- Covers the rear deck of a toy quadcopter and keeps the battery door's pivots in place.
- Datum, mm: ground z 0, craft's middle x = y = 0, tail toward +y.
- Deck below: z 55 from y 0 to 15, falling to 53.8 at y 25.
- Two 1.7 x 6 screws come up through the deck at (±11, 12.5), whose seats lie at z 55.4; tips at z 59.4.
- Canopy in front: its edge runs from y 2.2 in the middle to about y 8 at the flanks. The surfaces must run on, 34 wide with the crown near z 62.5.
- Door: 1.8 mm pivots on y 28.2, z 56.9, reaching x ±12.6, in cradles open upward. Its top is 20 wide there and swings up through about 90°.
- Hand loads only, outdoors in dry weather.
- 50,000 a year.

This is a cover that doubles as a bearing cap. I mould it in ABS with 1 mm walls, drawn upward, to match the canopy beside it.

The rear edge is notched about 20.4 mm wide for the door's top, which leaves a horn on each side. Each horn has a slot 2 mm wide, open downward, that drops over a 1.8 mm pivot. The cradles carry the pivots from below and the panel closes them from above, so the door needs no hinge pin. Because the slots open downward, the mould's core forms them without a side core.

Two bosses, 3.6 mm across, stand on the deck's seats at z 55.4 and give the screws 4 mm of thread. Driven from below, the screws don't show. The front edge follows the canopy's with a gap of about 0.1 mm at the deck, which draft widens to 0.3 mm at the crown. A shallow scoop is sunk into the top.

The part in build123d (millimetres):

```python
"""Top panel."""

import math
from bisect import bisect
from functools import cache
from build123d import *

SEAM = 40                       # height of the flat joint between the shells
WALL = 1.0
DRAFT, FINE_DRAFT = 1.0, 0.7
GAP = 0.1                       # between neighbouring mouldings
NOSE = -53.8
NOSE_RADIUS = 26
NOSE_LEAN = 10
TAIL, TAIL_HALF = 32, 16.5
HULL = [(-56, 13.0, 12.7, 41.8, 11.4, 43.0), (-45, 15.6, 15.3, 43.0, 14.6, 44.4), (-35, 18.6, 18.0, 44.2, 16.1, 46.4),
        (-25, 21.4, 20.4, 45.6, 16.9, 50.0), (-15, 22.6, 21.3, 47.6, 17.4, 53.0), (0, 22.8, 21.4, 50.0, 17.5, 55.0),
        (15, 23.4, 21.7, 51.2, 17.2, 55.0), (25, 25.4, 22.0, 51.0, 16.9, 53.8), (36, 26.6, 21.9, 49.0, 16.6, 51.6)]
CABIN = [(-56, 13.5, 11.4, 44.6, 45.6), (-45, 14.4, 12.0, 49.0, 50.7), (-35, 15.8, 12.8, 52.9, 54.9),
         (-25, 16.6, 13.4, 56.0, 58.2), (-15, 17.1, 13.9, 58.4, 60.9), (0, 17.2, 14.6, 60.5, 63.3),
         (15, 16.9, 14.5, 61.7, 64.2), (25, 16.5, 13.8, 60.6, 62.2), (36, 16.1, 13.0, 57.4, 58.4)]
SPLIT = [(0, 2.2), (8.4, 3.4), (10.8, 6.2), (22, 10)]       # the line between canopy and panel
BROW_Z, BROW_LEAN, BROW_RADIUS = 46.6, 55, 4.5                # where the nose rounds into the roof
SCOOP, SCOOP_FLOOR, SCOOP_FALL, SCOOP_DIMPLE = [(8, -2), (6.7, 18.8), (0, 20.6)], 62.6, 0.085, 13.7
NOTCH_HALF, NOTCH_Y, HORN_END = 10.2, 27, 31.2
PANEL_SCREWS = [(11, 12.5), (-11, 12.5)]
HINGE_Y = 28.2
HINGE_Z = 56.9
PEG = 1.8
LARGE = (1.7, 6)
PILOT = 0.78
BOSS = 2.1


def tan(degrees):
    return math.tan(math.radians(degrees))


def read(rows, x):
    """The row at x, on curves that pass through the given rows and never overshoot them."""
    rates = [[(v - u) / (b[0] - a[0]) for u, v in zip(a, b)] for a, b in zip(rows, rows[1:])]
    slopes = [rates[0], *([2 * p * q / (p + q) if p * q > 0 else 0 for p, q in zip(a, b)] for a, b in zip(rates, rates[1:])), rates[-1]]
    k = min(max(bisect([r[0] for r in rows], x) - 1, 0), len(rows) - 2)
    h = rows[k + 1][0] - rows[k][0]
    t = (x - rows[k][0]) / h
    return [(1 + 2 * t) * (1 - t) ** 2 * a + t * (1 - t) ** 2 * h * p + t * t * (3 - 2 * t) * b + t * t * (t - 1) * h * q
            for a, b, p, q in zip(rows[k], rows[k + 1], slopes[k], slopes[k + 1])]


def spread(start, end, count):
    return [start + (end - start) * k / (count - 1) for k in range(count)]


def inset(points, depths):
    """An anticlockwise polygon with each side moved inward by its own depth."""
    sides = []
    for a, b, depth in zip(points, points[1:] + points[:1], depths):
        n = Vector(a[1] - b[1], b[0] - a[0]).normalized()
        sides.append((n.X, n.Y, n.X * a[0] + n.Y * a[1] + depth))
    return [((c * e - f * b) / (a * e - d * b), (a * f - d * c) / (a * e - d * b)) for (a, b, c), (d, e, f) in zip(sides[-1:] + sides, sides)]


def outline(corners, radii=None, depth=0.0):
    """A closed wire through the corners, each rounded by its radius less the depth."""
    corners, spans = [Vector(c) for c in corners], []
    for a, b, c, r in zip(corners[-1:] + corners, corners, corners[1:] + corners[:1], radii or [0] * len(corners)):
        u, v = (a - b).normalized(), (c - b).normalized()
        half, r = math.radians(u.get_angle(v)) / 2, r and max(r - depth, 0.3)
        spans.append((b + u * (r / math.tan(half)), b + (u + v).normalized() * (r / math.sin(half) - r), b + v * (r / math.tan(half))) if r else (b,))
    edges = []
    for span, after in zip(spans, spans[1:] + spans[:1]):
        edges += [Edge.make_three_point_arc(*span)] if len(span) > 1 else []
        edges.append(Edge.make_line(span[-1], after[0]))
    return Wire(edges)


def both_sides(half):
    """A symmetric outline from its half at x > 0."""
    return half + [(-x, y) for x, y in reversed(half) if x]


def block(x, y, z):
    """A box between two values of x, y and z."""
    return Solid.make_box(abs(x[1] - x[0]), abs(y[1] - y[0]), abs(z[1] - z[0]), Plane((min(x), min(y), min(z))))


def post(at, d, z0, z1, draft=DRAFT):
    """A round post or pin, d across at z0 and tapering toward z1."""
    plane, length = Plane((*tuple(at)[:2], z0), z_dir=(0, 0, z1 - z0)), abs(z1 - z0)
    return Solid.make_cone(d / 2, d / 2 - length * tan(draft), length, plane) if draft else Solid.make_cylinder(d / 2, length, plane)


def pad(points, z0, z1, draft=DRAFT, radius=0.0):
    """An anticlockwise outline at z0, tapering toward z1."""
    lean = abs(z1 - z0) * tan(draft)
    return Solid.make_loft([outline([(*p, z) for p in inset(points, [d] * len(points))], [radius] * len(points), d) for z, d in ((z0, 0), (z1, lean))], True)


def turned(profile, radii=None, depth=0.0):
    """A solid of revolution about z from (r, z) corners."""
    return Solid.revolve(Face(outline([(r, 0, z) for r, z in profile], radii, depth)), 360, Axis.Z)


def across(profile, x, radii=None):
    """A (y, z) profile drawn out between two values of x."""
    return Solid.extrude(Face(outline([(x[0], y, z) for y, z in profile], radii)), (x[1] - x[0], 0, 0))


def plan(depth, z0, z1, nose, lean):
    """The fuselage seen from above, with its round nose and chamfered tail, leaning in from z0 to z1."""
    wires = []
    for z in (z0, z1):
        rise = abs(z - SEAM) * (1 if (z - SEAM) * (z1 - z0) > 0 else -1)
        front, back = (depth * math.hypot(1, tan(a)) + rise * tan(a) for a in (lean, DRAFT))
        apex = nose - NOSE_RADIUS * (math.hypot(1, tan(33)) - 1)
        half = [(0, apex), (45, apex + 45 * tan(33)), (45, TAIL - (45 - TAIL_HALF) * tan(40)), (TAIL_HALF, TAIL)]
        points = inset(both_sides(half), [front, 0, back, back, back, 0, front])
        wires.append(outline([(*p, z) for p in points], [NOSE_RADIUS - front / 2, 0, 0, 0, 0, 0, 0]))
    return Solid.make_loft(wires, True)


def deck_z(y):
    return read(HULL, y)[5]


@cache
def hull(depth):
    wires, d = [], depth * 1.06
    for y in spread(HULL[0][0], HULL[-1][0], 14):
        _, foot, shoulder, high, deck, top = read(HULL, y)
        points = inset(both_sides([(foot, SEAM), (shoulder, high), (deck, top)]), [d] * 5 + [-1 - d])
        wires.append(outline([(x, y, z) for x, z in points], [0, 1.6, 0, 0, 1.6, 0], d))
    return Solid.make_loft(wires) & plan(depth, SEAM - 3, 60, NOSE + WALL + 2 * GAP, NOSE_LEAN)


def nose(depth):
    """The cabin's round front, up to its brow."""
    brow = NOSE_RADIUS - (BROW_Z - SEAM) * tan(NOSE_LEAN)
    profile = [(0, SEAM - 5), (NOSE_RADIUS + 5 * tan(NOSE_LEAN), SEAM - 5), (brow, BROW_Z), (brow - 10 * tan(BROW_LEAN), BROW_Z + 10), (0, BROW_Z + 10)]
    return Pos(0, NOSE + NOSE_RADIUS) * Rot(0, 0, 90) * turned(inset(profile, [0, depth, depth, 0, 0]), [0, 0, BROW_RADIUS, 0, 0], depth)


@cache
def cabin(depth):
    wires, d = [], depth * 1.06
    for y in spread(CABIN[0][0], CABIN[-1][0], 14):
        (_, foot, roof, high, crown), low = read(CABIN, y), deck_z(y)
        points = inset(both_sides([(foot + (low - SEAM) * tan(2), SEAM), (foot, low + 0.4), (roof, high), (0, crown)]), [d] * 6 + [-1 - d])
        wires.append(outline([(x, y, z) for x, z in points], [0, 0, 1.5, 0.36 * (roof ** 2) / (crown - high) * 2, 1.5, 0, 0], d))
    return (Solid.make_loft(wires) & plan(depth, SEAM - 3, 66, NOSE - 10, NOSE_LEAN)) - (block((-20, 20), (NOSE - 5, NOSE + 10), (SEAM - 4, BROW_Z + 8)) - nose(depth))


def dimple(at):
    """The mark of a pin gate."""
    return Solid.make_sphere(1.5, Plane(Vector(at) + Vector(0, 0, 1.3)))


def seat_z(at):
    """Where a boss of the canopy or the top panel stands on the deck."""
    return round(deck_z(at[1]), 1) + 0.4


def cabin_bosses(places):
    """Screw bosses under the cabin's roof, with their pilot holes."""
    return ([post(at, BOSS * LARGE[0], seat_z(at), 66, -FINE_DRAFT) & cabin(WALL / 2) for at in places],
            [post(at, PILOT * LARGE[0], seat_z(at) - 1, seat_z(at) + 4.8, 0) for at in places])


def scoop_floor(y):
    return SCOOP_FLOOR - (y - SCOOP[0][1]) * SCOOP_FALL


def scoop(depth):
    """The air scoop that is sunk into the top panel."""
    points = both_sides(SCOOP)
    return Solid.make_loft([outline([(x, y, scoop_floor(y) - depth + rise) for x, y in inset(points, [-depth - rise * tan(10)] * len(points))], [0, 1, 12, 1, 0], -depth) for rise in (0, 6)], True)


@cache
def panel_body(depth):
    wide = SPLIT[-1][0]
    points = both_sides([*((x, y + GAP / 2) for x, y in SPLIT), (wide, HORN_END), (NOTCH_HALF, HORN_END), (NOTCH_HALF, NOTCH_Y)])
    points = inset(points, [depth - 0.05] * len(points))
    return (cabin(depth) & pad(points, 50 - depth, 66, FINE_DRAFT)) - scoop(depth)


def peg_slots():
    """Slots over the door's pegs, open downward."""
    r = PEG / 2 + GAP
    return across([(HINGE_Y - r - 0.1, 50), (HINGE_Y + r + 0.1, 50), (HINGE_Y + r, HINGE_Z + r), (HINGE_Y - r, HINGE_Z + r)], (-NOTCH_HALF - 1.3, NOTCH_HALF + 1.3), [0, 0, r - 0.05, r - 0.05])


@cache
def make_top_panel():
    bosses, pilots = cabin_bosses(PANEL_SCREWS)
    with BuildPart() as panel:
        add(panel_body(0))
        add([panel_body(WALL), hull(-GAP / 2)], mode=Mode.SUBTRACT)
        add(bosses)
        add([*pilots, peg_slots(), dimple((0, SCOOP_DIMPLE, scoop_floor(SCOOP_DIMPLE) + 0.1))], mode=Mode.SUBTRACT)
    return panel.part


result = make_top_panel()
```
